Under a small vibrating toy, a door carries a button cell, 11.6 mm across and 2 g, and keeps children from it. Take x from the toy's nose and z from the cell's seat, 5 mm above the floor: the ABS chassis offers a front wall at x 24.2, two corner ledges with their tops at z -1.65, reaching to x 25.45, y ±2.4 to ±4.3, outside a 6.15 mm radius round x 30.4, and a pilot hole at x 38 for a 1.4 mm tapping screw with a plain neck, 1 by 4 mm, which a 2.6 by 0.3 mm washer must keep on the door. The side walls, 5.95 to 6.95 mm from that centre, have nail notches 1.2 mm high and 3.5 mm wide at the top, 4.9 mm at the seat, which must be shut. Behind them the chassis narrows to a round tail, 5.15 mm in radius round x 35.2, and the door follows its outline. It has to bear 30 N from the cell and a 70 N outward pull; 300,000 a year.

A tongue in front and one screw behind make the door quick to close, yet it needs a tool to open. I mould it in ABS, 1.5 mm thick at the ends and 1.9 mm between x 27 and x 36, which leaves 3.1 mm to the floor.

The tongue is 8.3 mm wide and lies over both ledges; a 0.35 mm bevel lets it hook in and swing shut. Two ears rise into the nail notches with 0.15 mm of play. They close them and stop the lid from turning on its screw.

The screw's hole is 1.5 mm, so the thread passes. On the inside, a recess 2.7 mm across and 0.5 mm deep takes the washer and leaves 1 mm under the screw's head.

The 70 N pull sets the thickness. At mid-span it would bring a lid of 1.5 mm throughout to about 45 MPa, a little over the yield of ABS. So a pad 0.4 mm thick, and 12 mm wide at mid-span, lies on the outside, clear of the ledges and the screw's head. With it the pull gives about 30 MPa, and the cell's 30 N about 13 MPa. The pull must still be tested.

CAD program (build123d, mm):

```python
"""Cell lid. The origin is at the toy's nose, on the seam between chassis and upper shell, 3.5 mm above the cell's seat; z points up."""

import functools
import math
from build123d import *

DRAFT = 1
SWITCH_H = 3.5
CELL_X = 30.5
WALL = 1
PLAY = 0.1
DEPTH = SWITCH_H  # from the seam down to the inside of floor and lid
BELLY = DEPTH + WALL
BELLY_EDGE = 0.6
BAY_X, BAY_D = CELL_X - PLAY, 11.9  # takes an IEC LR44
NOTCH_W, NOTCH_DEEP, NOTCH_SLOPE = 3.5, 1.2, 30  # a nail notch each side of the cell; the lid's ears shut them
TAIL_X, TAIL_R = 35.2, 5.15
SCREW_X = 38
FLOOR_END = 24.2
CATCH_REACH = 1.3
TONGUE_Y = 4.15
LID_T, LID_PLAY, LID_BEVEL = 1.5, 0.15, 0.35
SPAN_X, SPAN_END, SPAN_T = 27, 36, 1.9  # the lid is thicker here, against a pull at mid-span
INSIDE_R = 0.25
SCREW_CLEAR = 1.5
WASHER_D = 2.6
WASHER_T = 0.3
WASHER_PLAY = 0.2
LID_X, LID_FACE, CATCH_END = FLOOR_END + LID_PLAY, DEPTH + LID_T, FLOOR_END + CATCH_REACH


def sin(angle):
    return math.sin(math.radians(angle))


def cos(angle):
    return math.cos(math.radians(angle))


def tan(angle):
    return math.tan(math.radians(angle))


LOW = (Align.CENTER, Align.CENTER, Align.MIN)
FROM_X = (Align.MIN, Align.CENTER)


@functools.cache
def bay_plan(inset):
    """Plan of cell bay and tail at the seam, drawn in by inset."""
    bay, tail = BAY_D / 2 + WALL - inset, TAIL_R - inset
    lean = math.degrees(math.asin((bay - tail) / (TAIL_X - BAY_X)))
    with BuildSketch() as plan:
        for x, r in ((BAY_X, bay), (TAIL_X, tail)):
            with Locations((x, 0)):
                Circle(r)
        Polygon(*[(x + r * sin(lean), side * r * cos(lean)) for x, r, side in ((BAY_X, bay, -1), (TAIL_X, tail, -1), (TAIL_X, tail, 1), (BAY_X, bay, 1))], align=None)
    return plan.sketch


def drafted(plan, height, slope=DRAFT):
    """The plan raised from the seam (or sunk, if height is negative), narrowing away from it."""
    with BuildPart() as prism:
        extrude(plan, height, dir=(0, 0, 1))
        draft(prism.faces().filter_by(lambda f: abs(f.normal_at().Z) < 0.5), Plane.XY, slope * math.copysign(1, height))
    return prism.part


def tub(plan, depth):
    """The outside of chassis or lid."""
    with BuildPart() as solid:
        add(drafted(plan, -depth))
        fillet(solid.edges().group_by(Axis.Z)[0], BELLY_EDGE)
    return solid.part


def notches(play):
    """The two nail notches as one prism across the bay, drawn in by play."""
    deep = NOTCH_DEEP - play
    with BuildPart() as prism:
        with BuildSketch(Plane.XZ), Locations((BAY_X, -DEPTH)):
            Trapezoid(NOTCH_W + 2 * NOTCH_DEEP * tan(NOTCH_SLOPE) - 2 * play, deep, 90 - NOTCH_SLOPE, align=(Align.CENTER, Align.MIN))
        extrude(amount=BAY_D, both=True)
    return prism.part


@functools.cache
def make_lid():
    with BuildPart() as lid:
        add(tub(bay_plan(0), LID_FACE))
        with Locations((CATCH_END + LID_PLAY, 0, -DEPTH)):
            Box(2 * BAY_D, 2 * BAY_D, BELLY, align=(Align.MIN, Align.CENTER, Align.MAX), mode=Mode.INTERSECT)
        with BuildSketch(Plane.XY.offset(-DEPTH)), Locations((LID_X, 0)):
            RectangleRounded(2 * CATCH_REACH, 2 * TONGUE_Y, INSIDE_R, align=FROM_X)
        extrude(amount=-LID_T, taper=DRAFT)  # the tongue
        with BuildSketch(Plane.XZ), Locations((LID_X, -DEPTH)):  # leads it into the catches, and lets it swing down on them
            Polygon((0, 0), (0, -LID_BEVEL), (2 * LID_BEVEL, 0), align=None)
        extrude(amount=BAY_D, both=True, mode=Mode.SUBTRACT)
        add(span_pad())
        add(ears())
        with Locations((SCREW_X, 0, -DEPTH)):
            CounterBoreHole(SCREW_CLEAR / 2, WASHER_D / 2 + PLAY / 2, WASHER_T + WASHER_PLAY)
    return lid.part


def ears():
    """The lid's ears shut the nail notches, and keep it from turning on its screw or sliding off the catches."""
    with BuildPart() as pair:
        outer, inner, lean = BAY_D / 2 + WALL - DEPTH * tan(DRAFT), BAY_D / 2 - PLAY / 2, NOTCH_DEEP * tan(DRAFT)
        with Locations((BAY_X, 0, -DEPTH)):
            Cone(outer, outer - lean, NOTCH_DEEP, align=LOW)
            Cone(inner, inner + lean, NOTCH_DEEP, align=LOW, mode=Mode.SUBTRACT)
        add(notches(LID_PLAY), mode=Mode.INTERSECT)
    return pair.part


def span_pad():
    """The pad that thickens the lid outward. It lies inside the rounded edge, and its ends slope."""
    deep = SPAN_T - LID_T
    with BuildPart() as pad:
        with BuildSketch(Plane.XZ):
            Polygon((SPAN_X, -LID_FACE), (SPAN_X + deep, -LID_FACE - deep), (SPAN_END - deep, -LID_FACE - deep), (SPAN_END, -LID_FACE), align=None)
        extrude(amount=BAY_D, both=True)
        add(drafted(bay_plan(BELLY_EDGE + PLAY), -2 * DEPTH), mode=Mode.INTERSECT)
    return pad.part


result = make_lid()
```
